Between the drone's two top hatches we need a fixed cover over the power board's tray. It also carries the radio's whip aerial.

Datum: centreline, y from the spinner's tip, z from the thrust line. The gap in the body's back runs from y 350 to 391 and is 65 half-wide; the crown is at z 85. The tray below ends at z 62 and spans y 331 to 383, x ±51, so the front seam lies right above it, and dew must not drip in. The front hatch's rear rim comes down to z 68 at y 343 and 69 at the seam.

Each hatch pushes a bolt, 6 wide, z 75.5 to 80, 2.6 mm under the cover's edge at x 0. Fixing points are rails at z 60, x ±56, y 360, for 2.2 mm screws. The aerial's socket, at x 0, y 371, has a hexagon 8 across flats and 2 thick, and a 6.35 thread. The whip is 12.5 across. Outdoors, 1,000 a year.

Sun, dew and a shape with many details point to injection moulded ASA, here with 2 mm walls. The top follows the body's back, with 0.3 mm of seam at each side.

The front seam needs more than a close fit. A gutter 3 mm wide laps under the hatch's rim. Its lip ends at z 67.5, below that rim, and its underside at z 63, 1 mm above the tray. It is open at x ±58, so water runs out beyond the tray's x ±51, onto the rails.

Two hollow posts stand on the rails. The screw heads sit deep in them on 2 mm floors.

For the aerial, a boss rises to z 86, with a hexagon pocket of 8.2 mm underneath. It stops the socket turning while the nut is tightened, and leaves 2.5 mm of plastic to clamp.

Openings 7 mm wide let the hatches' bolts in under the edge, up to z 80.2. At the rear seam, 8 mm behind the tray, a notch that is open below will do.

At the front, such a notch would let dew in. It would run right down through the wall behind the gutter, about 8 mm wide there, and the seam would drip past the bolt into the tray, onto the power board. So the front bolt has a window from z 75 to 80.2, formed by a slide. Its sill slopes forward, and falls 1 mm through the wall, to z 74 at the front. The wall is whole below it, and the gutter runs through from x -58 to 58.

The part in build123d (millimetres):

```python
"""Tray cover."""

import math
from bisect import bisect
from functools import cache
from itertools import accumulate
from typing import NamedTuple
from build123d import *

DRAFT = 2
FINE_DRAFT = 1
BOND = 0.2
SEAM = 0.3  # round a hatch, cover or skin
NOSE_Y, NOSE_R = 62, 41
RING_Y, BODY_RING_W, TAIL_RING_W = 885, 8, 6  # the tail's joint
BODY_ROWS = [
    (NOSE_Y, NOSE_R, -NOSE_R, NOSE_R, 0, 2, 2),
    (85, 51, -47, 49, 0, 2.1, 2.05),
    (120, 63, -53, 60, 1, 2.2, 2.2),
    (170, 76, -61, 72, 3, 2.4, 2.5),
    (235, 86, -67, 81, 5, 2.6, 2.8),
    (330, 91, -71, 85, 7, 3.3, 3.1),
    (420, 92, -71, 85, 7, 4.5, 3.4),
    (500, 91, -71, 85, 7, 4.2, 3.4),
    (615, 85, -68, 79, 8, 3, 3.3),
    (700, 77, -59, 73, 10, 2.8, 3.1),
    (790, 67, -47, 68, 13, 2.8, 3),
    (RING_Y - BODY_RING_W, 57.3, -36, 64, 15, 2.8, 2.8),
]
CONE_ROWS = [
    (RING_Y + TAIL_RING_W, 55.9, -34.2, 63.1, 15, 2.8, 2.8),
    (1000, 44, -20, 55, 14, 2.8, 2.8),
    (1120, 37, -7, 43, 13, 2.8, 3),
    (1165, 35, -2, 35, 12, 2.8, 3),
    (1183, 34, 2, 26, 12, 2.8, 3),
    (1190, 28, 6, 19, 12, 2.8, 3),
]
COVER_Y, COVER_X, COVER_Z = (350, 391), 65, 71.5  # the black cover between the hatches, and its lower edge
HATCH_LATCH_Z = 84.4
BOLT = (6, 4.5)
BOLT_Z = -4.4
BOSS_D = 4.6
CLEAR_D = 2.5
TRAY_TOP = 62
EAR_X = 56
EAR_T = 2
COVER_SCREW_Y, COVER_WALL = 360, 2
GUTTER_X, GUTTER_Z, GUTTER_W, GUTTER_WALL = 58, (63, 67.5), 3, 1.4  # the cover laps under the battery's hatch, and leads the seam's drip out past the tray
WHIP_Y = 371
WHIP_D = 12.5
WHIP_Z = 86
WHIP_SEAT = 2.5
SMA_D = 6.35
SMA_FLATS = 8
SMA_HEXAGON = 2


def tan(degrees):
    return math.tan(math.radians(degrees))


def rect(u0, u1, v0, v1):
    return [(u0, v0), (u1, v0), (u1, v1), (u0, v1)]


def centred(size, u=0, v=0):
    return rect(u - size[0] / 2, u + size[0] / 2, v - size[1] / 2, v + size[1] / 2)


def shrunk(points, by):
    """An outline moved inward."""
    corners = [Vector(*p) for p in points]
    turn = math.copysign(1, sum(a.cross(b).Z for a, b in zip(corners, corners[1:] + corners[:1])))
    inward = [Vector(0, 0, turn).cross(b - a).normalized() for a, b in zip(corners, corners[1:] + corners[:1])]
    moved = [p + (m + n) * (by / (1 + m.dot(n))) for p, m, n in zip(corners, inward[-1:] + inward, inward)]
    return [(p.X, p.Y) for p in moved]


def wedge(points, wide, narrow, plane=Plane.XY, draft=DRAFT, true=None, r=0):
    """An outline drawn out with draft from one height over the plane to another. It has its size at the narrow end, or at "true"."""
    wires, true = [], narrow if true is None else true
    for level in (wide, narrow):
        by = (level - true) * math.copysign(tan(draft), narrow - wide)
        wire = Wire.make_polygon([(u, v, level) for u, v in shrunk(points, by)])
        wires.append(plane * (wire.fillet_2d(max(r - by, 0.3), wire.vertices()) if r else wire))
    return Solid.make_loft(wires, ruled=True)


def pin(d, wide, narrow, plane=Plane.XY, at=(0, 0), draft=DRAFT, true=None):
    """A round wedge."""
    true, sense = narrow if true is None else true, math.copysign(1, narrow - wide)
    start = Plane(plane.from_local_coords((*at, wide)), plane.x_dir, plane.z_dir * sense)
    radii = [d / 2 + (true - level) * sense * tan(draft) for level in (wide, narrow)]
    return Solid.make_cone(*radii, abs(narrow - wide), start) if draft else Solid.make_cylinder(d / 2, abs(narrow - wide), start)


class Forms(NamedTuple):
    """A moulding: its skin, the rooms that the core leaves in it, the recesses that the cavity leaves, and the slits that a slide leaves."""

    skin: Solid
    rooms: list
    recesses: list = []
    slits: list = []


def between(rows, count):
    """Rows at even steps, on curves that pass through the given ones and never overshoot them."""
    steps = [math.hypot(b[0] - a[0], max(abs(v - u) for u, v in zip(a[1:4], b[1:4]))) for a, b in zip(rows, rows[1:])]
    rates = [[(v - u) / h for u, v in zip(a, b)] for a, b, h in zip(rows, rows[1:], steps)]
    slopes = [rates[0], *([2 * p * q / (p + q) if p * q > 0 else 0 for p, q in zip(a, b)] for a, b in zip(rates, rates[1:])), rates[-1]]
    out = []
    for i in range(count):
        s, k = i * sum(steps) / (count - 1), 0
        while k < len(steps) - 1 and s > steps[k]:
            s, k = s - steps[k], k + 1
        t, h = s / steps[k], steps[k]
        out.append([(1 + 2 * t) * (1 - t) ** 2 * a + t * (1 - t) ** 2 * h * p + t * t * (3 - 2 * t) * b + t * t * (t - 1) * h * q for a, b, p, q in zip(rows[k], rows[k + 1], slopes[k], slopes[k + 1])])
    return out


def body_section(row, wall=0, whole=False, y=None):
    """The left half of a section of the body, or the whole of it, less a wall. It leans away from both seams by the draft."""
    y, (half, bottom, top, mid, above, below) = row[0] if y is None else y, row[1:]
    fine = []
    for k in range(401):
        t = k * math.pi / 400
        reach, power = (top - wall - mid, above) if k <= 200 else (mid - bottom - wall, below)
        x = (half - wall) * abs(math.sin(t)) ** (2 / power) if 0 < k < 400 else 0
        fine.append(Vector(x, y, mid + (reach - x * tan(FINE_DRAFT)) * math.copysign(abs(math.cos(t)) ** (2 / power), math.cos(t))))
    run = [0, *accumulate((b - a).length for a, b in zip(fine, fine[1:]))]
    steps = [(bisect(run, s := run[-1] * k / 14) - 1, s) for k in range(1, 14)]
    points = [fine[0], *(fine[i] + (fine[i + 1] - fine[i]) * ((s - run[i]) / (run[i + 1] - run[i])) for i, s in steps), fine[-1]]
    ends = [Vector(sense, 0, -tan(DRAFT)).normalized() * (run[-1] / 14) for sense in (1, -1)]
    left = Edge.make_spline(points, ends, parameters=list(range(15)), scale=False)
    return Wire([left, left.mirror(Plane.YZ) if whole else Edge.make_line(points[-1], points[0])])


@cache
def hull(part, wall=0, whole=False):
    """The "body" or the "cone" as one solid."""
    rows = [row for row in {"body": BODY_ROWS, "cone": CONE_ROWS}[part] if row[3] - row[2] > 5 * wall]
    return Solid.make_loft([body_section(row, wall, whole) for row in between(rows, 24)])


@cache
def tray_cover_forms():
    outline, foot = rect(SEAM - COVER_X, COVER_X - SEAM, *COVER_Y), TRAY_TOP - EAR_T
    wells, whip = [(x, COVER_SCREW_Y) for x in (-EAR_X, EAR_X)], (0, WHIP_Y)
    posts = [pin(BOSS_D + 2.2, COVER_Z + 8, foot, at=at, draft=FINE_DRAFT) for at in wells]
    front, outer, (bottom, lip) = COVER_Y[0], GUTTER_X, GUTTER_Z
    with BuildPart() as skin:
        add(wedge(outline, COVER_Z, WHIP_Z + 5, draft=DRAFT, true=COVER_Z, r=2))
        add(wedge(rect(-outer, outer, front - GUTTER_W - GUTTER_WALL, front + COVER_WALL + 0.5), COVER_Z + 1, bottom, true=lip))
        add(hull("body", whole=True), mode=Mode.INTERSECT)
        add([pin(WHIP_D + 2, WHIP_Z - 3, WHIP_Z, at=whip), *(post & wedge(outline, COVER_Z + 1, foot - 1, draft=0) for post in posts)])
    with BuildPart() as inside:
        add(wedge(shrunk(outline, COVER_WALL), bottom - 1, WHIP_Z + 5, draft=DRAFT, true=COVER_Z, r=1))
        add(hull("body", COVER_WALL, True), mode=Mode.INTERSECT)
        add([*posts, pin(WHIP_D, WHIP_Z, WHIP_Z - WHIP_SEAT - SMA_HEXAGON, at=whip)], mode=Mode.SUBTRACT)
    top, sill = HATCH_LATCH_Z + BOLT_Z + 0.2, HATCH_LATCH_Z + BOLT_Z - BOLT[1] - 0.5
    notch = wedge(centred((BOLT[0] + 1, 8), 0, COVER_Y[1]), bottom - 1, top)  # for the rear hatch's bolt
    slope = [(front - 2, sill - 2), (front + 4, sill + 1)]  # it sheds water into the gutter
    window = wedge([*slope, (front + 4, top), (front - 2, top)], -BOLT[0] / 2 - 0.5, BOLT[0] / 2 + 0.5, Plane.YZ, draft=0)  # for the front hatch's bolt
    over_lip = wedge(rect(-outer - 2, outer + 2, front - 2 * GUTTER_W, front), WHIP_Z + 5, lip, true=COVER_Z)
    gutter = wedge(rect(-outer - 1, outer + 1, front - GUTTER_W, front), lip + 1, bottom + GUTTER_WALL, true=COVER_Z)
    holes = [pin(SMA_D + 0.25, COVER_Z, WHIP_Z + 1, at=whip, draft=FINE_DRAFT), *(pin(CLEAR_D, foot - 1, foot + 3, at=at, draft=0) for at in wells)]
    corners = [(at.position.X, WHIP_Y + at.position.Y) for at in PolarLocations((SMA_FLATS + BOND) / math.sqrt(3), 6)]
    hexagon = wedge(corners, WHIP_Z - WHIP_SEAT - SMA_HEXAGON - 1, WHIP_Z - WHIP_SEAT, draft=FINE_DRAFT)  # it keeps the aerial's socket from turning
    return Forms(skin.part, [inside.part, notch, *holes, hexagon], [over_lip, gutter, *(pin(BOSS_D, WHIP_Z + 5, foot + COVER_WALL, at=at, draft=FINE_DRAFT) for at in wells)], [window])


forms = tray_cover_forms()

with BuildPart() as piece:
    add(forms.skin, clean=False)
    for hollow in [*forms.rooms, *forms.recesses, *forms.slits]:
        add(hollow, mode=Mode.SUBTRACT, clean=False)

result = piece.part
```
